Above a pool robot's propeller, this part splits the flow between two side vents and an outlet in the lid, at up to 5 kPa. Taking the propeller's axis as centre (x sideways, y rearward) and z = 0 on the plate that forms the duct's floor, the plate is 320 mm wide, lets the flow in through a round hole of 83 mm about that axis, and has bosses for 3.5 mm screws at (±140, −24), (±142, 51) and (±30, −52); two posts of the deck above stand at (±70, −27) and are screwed through into the same plate. The vents' collars plug in from both sides to x = ±152, filling y = −15 to 42 and z = 0 to 30. The lid's outlet needs a way 86 × 55 mm, from y = −13 to 42, up to z = 67, closed by a cover with 3.5 mm screws at (±36, −5), seated at z = 63. The propeller's central screw must be reachable from above. 20,000 a year.

The plate below already closes the duct, so I leave this part open underneath. The core then comes straight out, and the mould needs no slide. ABS is enough, as the part lies out of the sun.

The duct is 30 mm high inside, with 2.5 mm walls. At 5 kPa the roof lifts with about 80 N. Eight screws hold it through 3 mm ears outside the duct. The lift acts about 6 mm behind the propeller's axis, so the two screws at the rear take about 19 N each and the six in front about 7 N each, which is little for a 3.5 mm screw; two of the front six also hold the deck's posts.

The inner corners are rounded for the flow, but the last 10 mm at each mouth stay square, because the vents' collars are square.

A chimney 87 × 56 mm rises to the lid. The propeller's axis lies inside it, so a screwdriver reaches the screw once the cover is off. Two bosses inside the chimney, tied to its side walls by ribs, take the cover's screws.

CAD program (CadQuery, mm):

```python
"""Manifold. Splits the pump's flow between the flank vents and the chimney to the lid.

The propeller's axis stands at x = 0, y = 87, and the plate that forms the duct's floor lies at z = 202; y points to the rear, z up.
"""

import math
import cadquery as cq

WALL = 3
DRAFT, SLIGHT = math.tan(math.radians(1)), math.tan(math.radians(0.6))  # draft on walls; on ribs, bosses and bores
INSIDE_R, ROOT_R = WALL / 2, 1  # in the corners between walls, and at the roots of ribs and bosses
SIDES = (1, -1)  # left, right
VENT_REACH = 152
WELL_Z = 272
CHIMNEY = (43, 74, 129)
PUMP_Y = 87
DUCT_FLOOR, DUCT_ROOF, MOUTH_X, MOUTH_Y = 202, 232, 160, (72, 129)
MANIFOLD = [(44, 43, 8), (50, 70, 10), (148, MOUTH_Y[0]), (175, MOUTH_Y[0]), (175, MOUTH_Y[1]), (148, MOUTH_Y[1]), (44, 131)]


def outline(corners, z, inset=0):
    """A closed wire through counter-clockwise corners (x, y) or (x, y, radius), moved inward by inset."""
    spots = [cq.Vector(c[0], c[1], 0) for c in corners]
    path = cq.Workplane("XY", origin=(0, 0, z))
    for k, spot in enumerate(spots):
        come, go = (spot - spots[k - 1]).normalized(), (spots[(k + 1) % len(spots)] - spot).normalized()
        turn = math.atan2(come.cross(go).z, come.dot(go))
        tip = spot + cq.Vector(0, 0, 1).cross(come + go) * (inset / (1 + come.dot(go)))
        if len(corners[k]) > 2 and corners[k][2]:
            radius = max(corners[k][2] - inset * math.copysign(1, turn), 0.4)
            reach, sag = radius * math.tan(abs(turn) / 2), radius * (1 / math.cos(turn / 2) - 1)
            run = [tip - come * reach, tip + (go - come).normalized() * sag, tip + go * reach]
        else:
            run = [tip]
        path = path.lineTo(run[0].x, run[0].y) if k else path.moveTo(run[0].x, run[0].y)
        if len(run) == 3:
            path = path.threePointArc((run[1].x, run[1].y), (run[2].x, run[2].y))
    return path.close().val()


def prism(corners, start, end, inset=0, draft=0):
    """An outline drawn out along z; with draft it narrows from start to end."""
    wires = [outline(corners, start, inset), outline(corners, end, inset + draft * abs(end - start))]
    return cq.Workplane(obj=cq.Solid.makeLoft(wires, True))


def rect(u0, u1, v0, v1, radius=0):
    return [(u0, v0, radius), (u1, v0, radius), (u1, v1, radius), (u0, v1, radius)]


def turned(profile, at):
    """A solid of revolution from corners (radius, height), standing at a point."""
    return cq.Workplane("XZ", origin=at).polyline(profile).close().revolve(360, (0, 0), (0, 1))


def peg(at, length, d, draft=0):
    """A round peg down from a point; it narrows by draft."""
    return turned([(0, 0), (d / 2, 0), (d / 2 - draft * length, -length), (0, -length)], at)


def mirrored(half):
    """A whole outline from the corners of its left half."""
    return half + [(-c[0], *c[1:]) for c in half[::-1]]


def pilot(at, depth, d):
    """The hole for a thread-forming screw, with a lead-in."""
    r = 0.41 * d
    return turned([(0, 0), (r + 0.5, 0), (r, -0.5), (r - SLIGHT * depth, -depth), (0, -depth)], at)


TOWER_FIX = [(s * 70, 60) for s in SIDES]
MANIFOLD_FIX = [(s * x, y) for x, y in ((140, 63), (142, 138), (30, 35)) for s in SIDES]
COVER_FIX = [(s * 36, 82, WELL_Z - 4.5) for s in SIDES]


def chimney(inset, start, end, draft=0):
    half, front, rear = CHIMNEY
    return prism(rect(-half, half, front, rear, 6), start, end, inset, draft)


def manifold_form(inset, start, end):
    reach = MOUTH_X + (inset >= 0)
    return prism(mirrored(MANIFOLD), start, end, inset, DRAFT).intersect(cq.Workplane("XY").box(2 * reach, 400, 600))


def manifold_ears(start, end):
    """A tab from each screw to the duct's wall."""
    screws = MANIFOLD_FIX + TOWER_FIX
    front = [(x, y + 2.75) for x, y in screws if y < PUMP_Y]
    rear = [(x, y - 1.5) for x, y in screws if y >= PUMP_Y]
    plane = cq.Workplane("XY", origin=(0, 0, start))
    ears = plane.pushPoints(front).rect(10, 15.5).extrude(end - start).edges("|Z").fillet(2.5)
    plane = cq.Workplane("XY", origin=(0, 0, start))
    return ears.union(plane.pushPoints(rear).rect(10, 13).extrude(end - start).edges("|Z").fillet(2.5))


top = WELL_Z - WALL
half, front, rear = CHIMNEY
manifold = (
    manifold_form(-2.5, DUCT_FLOOR, DUCT_ROOF + 2.5)
    .union(manifold_ears(DUCT_FLOOR, DUCT_FLOOR + WALL))
    .union(chimney(-2.9, DUCT_ROOF + 1, top, SLIGHT))
    .edges(cq.selectors.BoxSelector((-half - 3, front - 3, DUCT_ROOF + 2.49), (half + 3, rear + 3, DUCT_ROOF + 2.51)))
    .fillet(ROOT_R)
)

# The duct's corners are round up to the mouths, which take the vents' square collars
duct = manifold_form(0, DUCT_FLOOR, DUCT_ROOF)
mouths = duct.cut(cq.Workplane("XY").box(2 * (VENT_REACH - 2), 400, 600))
manifold = (
    manifold.cut(duct)
    .edges(cq.selectors.BoxSelector((-MOUTH_X + 0.1, 0, DUCT_ROOF - 0.01), (MOUTH_X - 0.1, 200, DUCT_ROOF + 0.01)))
    .fillet(INSIDE_R)
    .cut(mouths)
    .cut(chimney(-0.4, DUCT_ROOF - 2, WELL_Z, SLIGHT))
)

for x, y, z in COVER_FIX:
    foot, wall = z - 2.5, math.copysign(CHIMNEY[0] + 1, x)
    rib = prism(rect(min(x, wall), max(x, wall), y - 1.2, y + 1.2), foot, foot - 14, 0, SLIGHT)
    manifold = manifold.union(peg((x, y, foot), 14, 7.7, SLIGHT)).union(rib)
    manifold = manifold.cut(pilot((x, y, foot), 12, 3.5))

holes = (
    cq.Workplane("XY", origin=(0, 0, DUCT_FLOOR - 1))
    .pushPoints(MANIFOLD_FIX + TOWER_FIX)
    .circle((3.5 + 0.5) / 2)
    .extrude(WALL + 2)
)
result = manifold.cut(holes)
```
